Beside each upright handle of a hand-guided manipulator runs a second upright that carries the push-button station. It spans 562 mm from the underside of a 50 mm square tube down to a foot plate, 55 mm from the handle's centre. The station weighs about 2 kg and has two M6 threads, 280 mm apart, with their middle 283 mm below the upper tube. M6 x 40 screws reach them from the far side and need about 10 mm of thread. Allow for a 300 N shove at mid-height. Two a machine makes 200 a year.

Stock square tube, 30 x 30 x 2 mm in S235, does the job with two saw cuts and some drilling, and welds to the tube above and the plate below. Its flat side gives the station a firm seat that a round tube wouldn't.

The screw length fits the section: 30 mm of a 40 mm screw lies in the tube and 10 mm in the station. The two screw holes are 6.6 mm and go through both walls, 139 and 419 mm from the lower end. Between them is a row of seven 5 mm holes, 35 mm apart.

A 300 N shove in the middle of 562 mm bends the rail with at most 42 N m, even if its ends were free to turn. That is about 27 MPa across a 5 mm hole, so the 2 mm wall has plenty in hand and keeps the handles light.

CAD program (FreeCAD, mm):

```python
"""Button rail. Z runs up from its lower end; the upper tube's underside is at z = HANDLE_L.

HANDLE_TOP (the rail's upper end) and STATION_Z (the station's middle) are heights from a level on the machine 335 mm above the rail.
"""

import FreeCAD as App
import Part
from FreeCAD import Vector

Y = Vector(0, 1, 0)
CLEAR = {5: 5.5, 6: 6.6, 8: 9, 10: 11, 12: 13.5, 16: 17.5, 20: 22}
HANDLE_TOP = -335
HANDLE_L = 562
BUTTON_RAIL = (30, 30, 2)
STATION_Z = -618
STATION_SCREWS = (-140, 140)
RAIL_HOLE_PITCH = 35


def block(x0, x1, y0, y1, z0, z1, radius=0):
    box = Part.makeBox(x1 - x0, y1 - y0, z1 - z0, Vector(x0, y0, z0))
    if not radius:
        return box
    upright = [e for e in box.Edges if e.BoundBox.XLength < 0.01 and e.BoundBox.YLength < 0.01]
    return box.makeFillet(radius, upright)


def holes(shape, d, points, way):
    """Holes right through the shape at points, along way."""
    return shape.cut([Part.makeCylinder(d / 2, 4000, Vector(*p) - way * 2000, way) for p in points])


def box_tube(size, z0, z1):
    """Hollow section along Z, width along X and depth along Y."""
    w, h, wall = size
    outer = block(-w / 2, w / 2, -h / 2, h / 2, z0, z1, 2 * wall)
    inner = block(wall - w / 2, w / 2 - wall, wall - h / 2, h / 2 - wall, z0, z1, wall)
    return outer.cut(inner)


piece = box_tube(BUTTON_RAIL, 0, HANDLE_L)
piece = holes(piece, CLEAR[6], [(0, 0, STATION_Z + z - HANDLE_TOP + HANDLE_L) for z in STATION_SCREWS], Y)
piece = holes(piece, 5, [(0, 0, STATION_Z + k * RAIL_HOLE_PITCH - HANDLE_TOP + HANDLE_L) for k in range(-3, 4)], Y)

result = piece
Part.show(result)
```
